- Carries the loaded end of a servo's output shaft in a moulded nylon case.
- Seat in the case: 11.0 mm across and 1.9 deep, with a 0.3 mm lead-in. It ends at a stop face with a 9.5 mm opening.
- Shaft: ground, hardened steel journal, 6.97 mm across, with a 0.3 mm chamfer at its outer end, level with the stop face. Its shoulder, 8.1 mm across, stands 2.0 mm from the stop face.
- Radial load: up to 180 N at stall, from gear teeth and limb together. Speed up to 67 rpm, back and forth.
- Greased once for life; indoors, no seal.
- Needed: 80,000 a year.

Only 2.0 mm of length is free, too little for a ball bearing that takes 180 N on a 7 mm shaft, so this is a plain bush. The journal's chamfer leaves 1.6 mm bearing, so the pressure is 180 / (7 x 1.6) = 16 MPa at a very low sliding speed. Sintered bronze bears that and holds oil in its pores, which suits a joint that is never greased again.

It is pressed and sintered, then sized in a die to a bore of 7.0 mm, which gives 0.03 mm of play on the journal, and filled with oil. The bore is not reamed, because a reamer would smear its pores shut. The outside is 11.08 mm, a 0.08 mm press in the nylon seat. A length of 1.9 mm fills the seat and leaves 0.1 mm to the shaft's shoulder, so the bush cannot work its way out.

Both ends are alike, so it goes in either way round. Their outer chamfers are 0.3 mm high and end in a flat 0.15 mm wide, because a pressing punch with a feather edge would chip.

CAD program (CadQuery, mm):

```python
"""Upper bush."""

import cadquery as cq

LEAD_IN = 0.3  # height of the bush's outer chamfers
UPPER_BUSH = (7.0, 11.0, 1.9)  # bore, seat, length; shut in between the case and the shaft's shoulder
BUSH_PRESS = 0.08


def bush(bore, seat, long):
    """Each chamfer ends in a flat, for the punch."""
    inner, outer, flat = bore / 2, (seat + BUSH_PRESS) / 2, 0.15
    end = [(outer, LEAD_IN), (outer - flat, LEAD_IN), (outer - flat - 0.2, 0), (inner, 0)]
    return (
        cq.Workplane("XZ")
        .polyline(end + [(r, long - z) for r, z in end[::-1]])
        .close()
        .revolve(360, (0, 0, 0), (0, 1, 0))
    )


result = bush(*UPPER_BUSH)
```
